Between the hot and cold ends of a filament printer's head sits a tube that guides 1.75 mm filament and must pass as little heat as possible. The hot side reaches 360 °C.

Heights from the nozzle's tip:

- 12.5 mm: the nozzle's flat end, which the tube must seal against.
- 12.5 to 18.5 mm: an M6 thread in the heater block.
- 21.5 to 40.5 mm: a 6 mm hole in the heat sink. Filament comes in from above through a 2.5 mm hole.
- 28 mm: a hand-turned screw with a 3 mm tip presses on the tube from the front, square to its axis.

That screw alone holds the hot end. It must stop it turning and resist a feed force of up to 73 N downward. The tube's height must be adjustable by a few tenths, to match two nozzles. 800 a year.

Low heat flow and strength when hot both point to stainless steel; 303 also turns cleanly. The tube is drilled 2 mm from both ends and threaded M6 over its lowest 6 mm.

Between heater and sink it narrows to a neck 2.8 mm across and 3 mm long. That leaves 3 mm² of metal, which passes about 5 W at a 300 K difference. The 73 N feed force stresses it to 24 MPa.

The shank is 5.96 mm, for a sliding fit with heat-sink paste, and ends at 40 mm. The 0.5 mm above it is the room for matching nozzles. A cone at the top leads the filament in.

A flat 6 mm long is ground at 4°, deepest at its lower end. The screw on it fixes the rotation, and if the feed pushes the tube down, the slope wedges it tighter.

CAD program (CadQuery, mm):

```python
"""Heat break. The thumb screw bears on a slanted flat: it clocks the hot end, leaves room to level the two nozzles, and wedges tighter under the feeder's push."""

import cadquery as cq

FLAT = 0.5
HOT_TOP = 18.5
SINK_Z = 21.5
THUMB_Z = 28
NECK_D = 2.8
SHANK_R = 2.98
SHANK_TOP = 40
WEDGE, WEDGE_L = 4, 6  # degrees and length of the heat break's flat
WEDGE_FOOT = (0, FLAT - SHANK_R, THUMB_Z - WEDGE_L / 2)


def turned(*profile):
    """A solid of revolution about z from (radius, z) points."""
    return cq.Workplane("XZ").polyline(profile).close().revolve(360, (0, 0), (0, 1))


r = SHANK_R
tube = turned((1, 12.5), (2.4, 12.5), (r, 13.1), (r, HOT_TOP), (NECK_D / 2, HOT_TOP), (NECK_D / 2, SINK_Z), (r, SINK_Z),
              (r, SHANK_TOP - 0.4), (2.6, SHANK_TOP), (1.6, SHANK_TOP), (1, SHANK_TOP - 0.6))  # M6 at the hot end; the shank goes in with heat-sink paste
wedge = (
    cq.Workplane("XY")
    .box(2 * r, 2, WEDGE_L, centered=(True, False, False))
    .translate((0, -2, 0))
    .rotate((0, 0, 0), (1, 0, 0), WEDGE)
    .translate(WEDGE_FOOT)
)

result = tube.cut(wedge)
```
